We need the top half of the case for a mains-powered lab supply, 200 x 290 mm, 4,000 a year. Buffer gets spilt on it and must run off. Two more units stand on it, 30 N in all.

Take the case's middle at mid-height as datum, rear at -y.

The unit above has 12 mm feet at x ±56.5, y 78 and -104. Its foot blocks hang 2 mm above its soles (x ±37 to ±76, y 61 to 86), its floor 9 mm above them. It must not slide off forwards or backwards.

Below, the lower half has flared cups at (±86, ±100), floors at z 15, each with a 2.9 mm screw rising 10.5 mm. A 2 mm rear plate, outer face y -137.6, has notches 29.5 up at x -62.5, -7.5, 34.6 and 72.5. Side bands and front panel reach 3 mm behind the rim with 1.2 mm tongues. Mains parts at x 17.5, 43.5 and 63 and a 50 mm fan at -35 look out through the rear wall. Moulds can't have slides.

Spills decide the top: it has no opening and no screw, and it is crowned toward the sides. It is injection moulded in flame-retardant ABS, mostly 2.4 mm thick, from a two-plate mould.

A recess 4.5 mm deep, from y -126 to 91, runs out at both sides, where the crown falls below its floor. Its ends stop the upper unit's feet fore and aft. Being open at the sides, it drains all but a film on its level floor, but only the feet's grip holds sideways. The upper unit's floor stays 4.5 mm clear of the crowns.

Each foot brings 7.5 N, 29.5 mm inboard of the posts: 221 N mm, or about 5 MPa in a 50 mm strip of the floor.

Four 5.8 mm posts drop into the cups; their 2.2 mm pilots are 12.5 deep for the screws. Ribs grip the rear plate over 6 mm, above a 4 mm lead-in, and others back the tongues. Most have sloped noses, because everything must find its place at once as the shell comes down. The rear openings are half windows, open at the seam, so they need no slides.

The model, in build123d:

```python
"""Upper shell."""

import math
from functools import cache
from build123d import *

WIDTH = 200
DEPTH = 290
REAR_R, FRONT_R, BAY, BAY_DEPTH = 22, 28, 41, 3
EDGE, RIM, CROWN_FLAT, CROWN_R = 28.5, 10, 48, 105
RIM_DRAFT, RIM_R, GAP = 4, 1.5, 0.1
WALL, WAIST_WALL, DRAFT = 2.4, 1.7, 0.6
RIB, RIB_L, BAND_RIBS, BAY_RIB = 1.1, 10, (-85, -25, 35, 88, 113.5), 18
RIB_LAP, NOSE = 8, (2, 4)  # the ribs reach past the thin tongues, and their sloping noses lead the walls in
TOP = EDGE + RIM
RECESS_Y, RECESS_DEPTH, RECESS_R = (-126, 91), 4.5, 7
WAIST, WAIST_LEAN, WAIST_END = 2.8, 4.5, -112
VENT_X, VENT_D, VENT_SLOTS, VENT_PITCH, VENT_W = -35, 51.5, 9, 5.8, 2.6
INLET_X, SELECTOR_X, ROCKER_X = 17.5, 43.5, 63
WINDOWS = [(INLET_X, 27.5, 31.5, 2.5), (SELECTOR_X, 11.5, 21.5, 0.5), (ROCKER_X, 11.5, 20.5, 0.5)]
POSTS = [(x, y) for y in (-100, 100) for x in (-86, 86)]
POST_JOINT = 15
BOSS_D = 5.8
PILOT = 2.2
POST_PILOT = 12.5
TONGUE_IN = 3.8
BAY_BACK = DEPTH / 2 - BAY_DEPTH - TONGUE_IN
JACK_X = 63.5
PLATE_Y = -137.6
PLATE_T = 2
PLATE_H = 31.5
PLATE_SEAT = 29.5
PLATE_RIBS = (-62.5, -7.5, 34.6, 72.5)
UPPER_GRIP = 10
BASE = (Align.CENTER, Align.CENTER, Align.MIN)


def tan(degrees):
    return math.tan(math.radians(degrees))


def edge_at(x):
    """Height of a rim's edge above the seam."""
    return EDGE - CROWN_R + math.sqrt(CROWN_R**2 - max(abs(x) - CROWN_FLAT, 0) ** 2)


SIDE_EDGE = edge_at(WIDTH / 2)


def drafted(sketch, start, end, angle):
    """The sketch drawn along z from start to end, narrowing on its way by the angle."""
    plane = Plane((0, 0, start), z_dir=(0, 0, end - start))
    with BuildPart() as prism:
        extrude(Pos(Z=start) * sketch, abs(end - start), dir=plane.z_dir)
        draft(prism.faces().filter_by(Axis.Z, reverse=True), plane, angle)
    return prism.part


def peg(d, start, end, angle=DRAFT):
    """A boss or cored hole, d across at start and wider toward end."""
    with BuildPart(Plane((0, 0, start), z_dir=(0, 0, end - start))) as cone:
        Cone(d / 2, d / 2 + abs(end - start) * tan(angle), abs(end - start), align=BASE)
    return cone.part


def outline(side, end, inset):
    """The case's plan, drawn in at the sides and ends, with corners and bay to suit the inset."""
    x, y, bay = WIDTH / 2 - side, DEPTH / 2 - end, BAY + 0.4 * inset
    with BuildSketch() as plan:
        Rectangle(2 * x, 2 * y)
        fillet(plan.vertices().group_by(Axis.Y)[0], REAR_R - inset)
        fillet(plan.vertices().group_by(Axis.Y)[-1], FRONT_R - inset)
        Polygon((-bay, y - BAY_DEPTH), (bay, y - BAY_DEPTH), (bay + BAY_DEPTH, y), (-bay - BAY_DEPTH, y), align=None, mode=Mode.SUBTRACT)
    return plan.sketch


@cache
def barrel(height):
    """The crowned section of the case, so much beyond the rims' edges, along the whole depth."""
    reach = WIDTH / 2 + 6
    with BuildPart() as body:
        with BuildSketch(Plane.XZ):
            with BuildLine():
                flat = Line((0, EDGE + height), (CROWN_FLAT, EDGE + height))
                arc = TangentArc(flat @ 1, (reach, edge_at(reach) + height), tangent=(1, 0))
                Polyline(arc @ 1, (reach, 0), (0, 0), flat @ 0)
            make_face()
            mirror(about=Plane.YZ)
            mirror(about=Plane.XZ)
        extrude(amount=DEPTH, both=True)
    return body.part


@cache
def dome(inset):
    """Half the case as a solid, so much under its skin."""
    angle = 1 if inset else RIM_DRAFT
    with BuildPart() as body:
        add(drafted(outline(inset - SIDE_EDGE * tan(angle), inset - EDGE * tan(angle), inset), GAP, TOP + 1, angle))
        add(barrel(RIM - inset), mode=Mode.INTERSECT)
        walls = body.faces().filter_by(lambda face: abs(face.normal_at().Z) < 0.2)
        fillet(walls.edges().filter_by(lambda edge: edge.bounding_box().min.Z > SIDE_EDGE), 1 if inset else RIM_R)
    return body.part


@cache
def lid(inset):
    """The upper half, with the recess that takes the feet of a second unit."""
    with BuildPart() as body:
        add(dome(inset))
        with BuildSketch(Plane.YZ):
            with Locations((sum(RECESS_Y) / 2, TOP - RECESS_DEPTH - inset)):
                RectangleRounded(RECESS_Y[1] - RECESS_Y[0] + 2 * inset, 30, RECESS_R + inset, align=(Align.CENTER, Align.MIN))
        extrude(amount=WIDTH, both=True, mode=Mode.SUBTRACT)
    return body.part


def rounded(size, radius=0):
    with BuildSketch() as plan:
        RectangleRounded(*size, radius) if radius else Rectangle(*size)
    return plan.sketch


def nosed(rib, z):
    """Slopes the end that a rib has at z, on its side toward y = 0."""
    end = rib.faces().filter_by(Plane.XY).filter_by_position(Axis.Z, z - GAP, z + GAP)[0]
    return rib.chamfer(*NOSE, [end.edges().filter_by(Axis.X).sort_by_distance((0, 0, z))[0]], end)


def wall_rib(start):
    """From start up to the cap, behind a wall whose back is at y = 0."""
    return drafted(Pos(0, -RIB_L / 2 - 3 * GAP) * rounded((RIB, RIB_L)), start, TOP, -DRAFT)


def plate_rib(grip):
    """A funnelled slot for the rear plate. Its rear jaw runs the wall's whole height, as a side of the fan's duct."""
    with BuildPart() as rib:
        add(drafted(Pos(0, 2) * rounded((RIB, RIB_L + 3)), GAP, TOP, -DRAFT))
        add(drafted(rounded((4, PLATE_T + 2 * GAP)), PLATE_SEAT, 0, -DRAFT), mode=Mode.SUBTRACT)
        Box(4, RIB_L, PLATE_SEAT - grip, align=(Align.CENTER, Align.MIN, Align.MIN), mode=Mode.SUBTRACT)
    return nosed(nosed(rib.part, GAP), PLATE_SEAT - grip)


def half_shell(solid, grip):
    """What both shells share, open side down: cap, rim, half the rear wall and the locating ribs."""
    rear = drafted(Pos(0, WAIST_END - 30) * rounded((WIDTH + 20, 60)), 0, TOP + 8, -1)
    with BuildPart() as under_rim:
        add(rear)
        add(drafted(outline(WAIST, WAIST, WAIST), 0, TOP, -WAIST_LEAN), mode=Mode.INTERSECT)
    with BuildPart() as behind_wall:
        add(rear)
        add(drafted(outline(*[WAIST + WAIST_WALL] * 3), 0, TOP + 8, DRAFT), mode=Mode.SUBTRACT)
    with BuildPart() as ribs:
        for edge, places in ((SIDE_EDGE, [Pos(s * (WIDTH / 2 - TONGUE_IN), y) * Rot(Z=-90 * s) for s in (-1, 1) for y in BAND_RIBS]),
                             (edge_at(JACK_X), [Pos(s * JACK_X, BAY_BACK + BAY_DEPTH) for s in (-1, 1)])):
            with Locations(*places):
                add(nosed(wall_rib(edge - RIB_LAP), edge - RIB_LAP))
        with Locations((-BAY_RIB, BAY_BACK), (BAY_RIB, BAY_BACK)):
            add(wall_rib(EDGE))
        with Locations((0, PLATE_Y + PLATE_T / 2)):
            with Locations(*[(x, 0) for x in PLATE_RIBS]):
                add(plate_rib(grip))
            add(drafted(Pos(VENT_X, 0) * rounded((PLATE_RIBS[1] - PLATE_RIBS[0], RIB)), PLATE_H + 3 * GAP, TOP, -DRAFT))  # closes the duct at the plate's edge
        add(barrel(RIM - WALL / 2), mode=Mode.INTERSECT)
    with BuildPart() as shell:
        add(solid(0))
        add(barrel(0) - under_rim.part, mode=Mode.SUBTRACT)
        add(solid(WALL) - behind_wall.part, mode=Mode.SUBTRACT)
        with BuildSketch(Plane.XZ.offset(DEPTH / 2 + 1)):
            with Locations((VENT_X, 0)):
                with GridLocations(VENT_PITCH, 0, VENT_SLOTS, 1):
                    Trapezoid(VENT_W, VENT_D / 2 + 1, 90 - DRAFT, align=(Align.CENTER, Align.MIN))
                Circle(VENT_D / 2, mode=Mode.INTERSECT)
            for x, w, h, r in WINDOWS:
                with Locations((x, 0)):
                    add(window(w, h, r))
        extrude(amount=-8, mode=Mode.SUBTRACT)
        add(ribs)
    return shell.part


def window(w, h, r):
    with BuildSketch() as half:
        Trapezoid(w, h / 2, 90 - DRAFT, align=(Align.CENTER, Align.MIN))
        fillet(half.vertices().group_by(Axis.Y)[-1], r)
    return half.sketch


with BuildPart() as posts:
    with Locations(*POSTS):
        add(peg(BOSS_D, POST_JOINT, TOP))
        add(peg(PILOT, POST_JOINT + POST_PILOT, POST_JOINT), mode=Mode.SUBTRACT)
    add(barrel(RIM - WALL / 2), mode=Mode.INTERSECT)
with BuildPart() as shell:
    add(half_shell(lid, UPPER_GRIP))
    add(posts)

result = shell.part
```
